A gripper arm swings a driven roller against a curling stone. The arm is two plates 36 mm apart, and this is one of them. Positions are in mm from the pivot, seen from the face toward the other plate.

- Bearings 10 × 22 × 6, put in from that face, at the pivot (0, 0) and the roller's shaft (-51, -223).
- A belt joins the two shafts. Its idler pins, 8 mm thick, stand at (-10, -44) and (-41, -179) and need 6 mm of adjustment either way along the line between the shafts.
- Fixed 8 mm pins at (-49, -28) and (-79, -150). These and the idler pins have M4 threads in their ends, for button-head screws.
- A link pin with an M5 end at (-67, -102) pushes with up to 450 N.
- The roller's shaft pushes outward with up to 370 N.
- The closed arm must clear a 280 mm stone centred at (109, -143).
- Out to 31 mm from the pivot, the gripper's frame leaves 10 mm of room behind the inner face. Further out there is more.
- Eight a year, for use on ice.

With 10 mm of room and 6 mm bearings, I choose 8 mm 6061 plate. The seats go 6 mm deep and keep a 2 mm lip, and 2 mm of running gap remains behind.

The stone fixes the inner edge: an arc of 145 mm radius, 5 mm outside the stone. The ends are rounded at 25 mm round the bearings, and the outer edge bulges to take in the link pin and the fixed pins. Bending is greatest at the link pin, where 370 N acts on a lever of about 115 mm. The plate is 48 mm wide there, less a 5 mm hole, and sees about 16 MPa.

The idler pins stand on the inner face, and their M4 screws pass through slots 4.5 mm wide with 12 mm of travel, cut along the line between the shafts, so tensioning does not change the gap between the belt's runs. The screws' heads are 2.2 mm high, more than the running gap, but even at the slot's end the nearest stays 35 mm from the pivot, clear of the frame. The outline is laser-cut. Seats, slots and the M5 thread are milled in one holding, because the shafts must stay parallel. Edges are broken and the plate is anodised.

CAD program (CadQuery, mm):

```python
"""Mirrored arm plate."""

import math
import cadquery as cq

CLEARANCE = {4: 4.5}  # ISO 273 medium
BEARINGS = {6900: (10, 22, 6)}
LEAD_IN = 0.4
JOURNAL = 0.01
STONE_D = 280
STONE_HELD_Y = -70
GRIP_T = 8
GRIP_LIP_D = 18
PIVOT = (109, 73)
ARM_TIP, ARM_PIN, ARM_END_R = (51, -223), (67, -102), 25  # from the pivot, closed
ARM_WAY, ARM_IDLER_AT, ARM_IDLER_TRAVEL = cq.Vector(*ARM_TIP).normalized(), 45, 12  # for a belt of 630
ARM_IDLERS = [(p.x, p.y) for p in (ARM_WAY * ARM_IDLER_AT, cq.Vector(*ARM_TIP) - ARM_WAY * ARM_IDLER_AT)]
ARM_SPACERS = [(49, -28), (79, -150)]


def wrap(wheels):
    """A wire drawn anticlockwise round circles (x, y, r); a negative r is passed on its other side."""
    spans = []
    for (x0, y0, r0), (x1, y1, r1) in zip(wheels, wheels[1:] + wheels[:1]):
        dx, dy = x1 - x0, y1 - y0
        angle = math.atan2(dy, dx) - math.acos((r0 - r1) / math.hypot(dx, dy))
        c, s = math.cos(angle), math.sin(angle)
        spans.append(((x0 + r0 * c, y0 + r0 * s), (x1 + r1 * c, y1 + r1 * s)))
    outline = cq.Workplane("XY").moveTo(*spans[0][0])
    for (_, b), (c, _) in zip(spans, spans[1:] + spans[:1]):
        outline = outline.lineTo(*b).tangentArcPoint(c, relative=False)
    return outline.close()


def make_arm_plate():
    """The plate of the opposite hand, from the pivot, with its inner face at z = 8; the last lines mirror it in x to give this one."""
    ends = [(0, 0), ARM_TIP]
    bearing_d = BEARINGS[6900][1] - JOURNAL
    return (
        wrap([(0, 0, ARM_END_R), (-PIVOT[0], STONE_HELD_Y - PIVOT[1], -STONE_D / 2 - 5), (*ARM_TIP, ARM_END_R), (86, -184, 10), (50, -20, 10)])
        .extrude(GRIP_T)
        .faces(">Z")
        .workplane(origin=(0, 0, GRIP_T))
        .pushPoints(ends)
        .cskHole(bearing_d, bearing_d + 2 * LEAD_IN, 90, depth=BEARINGS[6900][2])
        .pushPoints(ends)
        .hole(GRIP_LIP_D)
        .pushPoints(ARM_SPACERS)
        .hole(CLEARANCE[4])
        # the idlers slide along the pulleys' centre line to tension the belt, so its runs stay 8 apart at the teeth
        .pushPoints(ARM_IDLERS)
        .slot2D(ARM_IDLER_TRAVEL + CLEARANCE[4], CLEARANCE[4], math.degrees(math.atan2(ARM_WAY.y, ARM_WAY.x)))
        .cutThruAll()
        # the link pin's thread; its key passes through the same hole in the other plate
        .pushPoints([ARM_PIN])
        .hole(5)
    )


piece = make_arm_plate()

result = piece.mirror("YZ")
```
